- Holds the magnets of an outer-rotor motor and carries their flux from pole to pole. Heights run from its rear face.
- 28 bar magnets, 6 x 1.7 x 13 mm, evenly spaced, standing from 1.4 to 14.4, with their inner faces 31.25 mm from the axis.
- The stator inside has a radius of 30.75 mm.
- It sits on an aluminium spigot, 66.48 mm across and 1.4 high, without slipping. The magnets' feet stand on the spigot's end and are glued to it.
- Room: 76 mm across. Wires cross in front at 18.6.
- 3,096 rpm; 3.6 N m at stall, about 4 N on each magnet.
- In the open, dry air, -20 to 60 °C.
- Yearly number: 1,500.

The flux needs iron, so this is plain S235, turned from tube to 69 mm outside and coated black against rust.

Each magnet lies on a flat seat, 6.1 mm wide, with 0.02 mm behind it for adhesive. The steel is 1.53 mm thick behind a magnet's middle. Ribs about 1 mm wide stand between the seats and set the spacing, so no jig is needed for 28 magnets. Their bore is 63.6 mm, 0.55 mm back from the magnets' faces and well clear of the stator.

The seats run straight through, so one broach cuts them all in one stroke. The rear bore, 66.4 mm, is just wider than the seats' corners, so the broach leaves it whole. It is 0.08 mm under the spigot, and the ring is shrunk on. At -20 °C the aluminium draws in 0.03 mm more than the steel, and tolerances take their share too, so the fit isn't trusted with the stall torque alone: the magnets' feet, glued to the spigot's end, key the ring to it. That glue bears about 0.4 MPa at stall. At 14.8 mm high, the ring ends 0.4 mm beyond the magnets.

The part in CadQuery (millimetres):

```python
"""Rotor ring. Its rear face, from which the brief's heights run, lies at z = 4.3."""

import cadquery as cq

DIAMETER = 69
LEAD_IN = 0.3  # chamfer on the front rim
EDGE = 0.2  # broken edge
BOND = 0.04  # play for adhesive, across the diameter: half of it lies behind each magnet
STATOR_D = 61.5
STACK_TOP = 18.7
MAGNETS = 28
MAGNET_W = 6
MAGNET_T = 1.7
MAGNET_L = 13
AIR_GAP = 0.5
MAGNET_FACE = STATOR_D / 2 + AIR_GAP
MAGNET_Z = STACK_TOP - MAGNET_L
SEAT_W = MAGNET_W + 0.1
SEAT_R = MAGNET_FACE + MAGNET_T + BOND / 2
RIB_D = 63.6  # bore over the ribs between the magnets
YOKE_Z, YOKE_TOP = 4.3, 19.1  # the black ring
SPIGOT_D = 66.4

ring = (
    cq.Workplane("XZ")
    .polyline([
        (SPIGOT_D / 2, YOKE_Z + EDGE),
        (SPIGOT_D / 2 + EDGE, YOKE_Z),
        (DIAMETER / 2 - EDGE, YOKE_Z),
        (DIAMETER / 2, YOKE_Z + EDGE),
        (DIAMETER / 2, YOKE_TOP - LEAD_IN),
        (DIAMETER / 2 - LEAD_IN, YOKE_TOP),
        (RIB_D / 2, YOKE_TOP),
        (RIB_D / 2, MAGNET_Z + EDGE),
        (SPIGOT_D / 2, MAGNET_Z + EDGE),
    ])
    .close()
    .revolve(360, (0, 0, 0), (0, 1, 0))
)

# a flat seat for each magnet, with ribs between
seats = (
    cq.Workplane("XY")
    .polarArray(SEAT_R - MAGNET_T / 2, 0, 360, MAGNETS)
    .rect(MAGNET_T, SEAT_W)
    .extrude(YOKE_TOP)
)

result = ring.cut(seats)
```
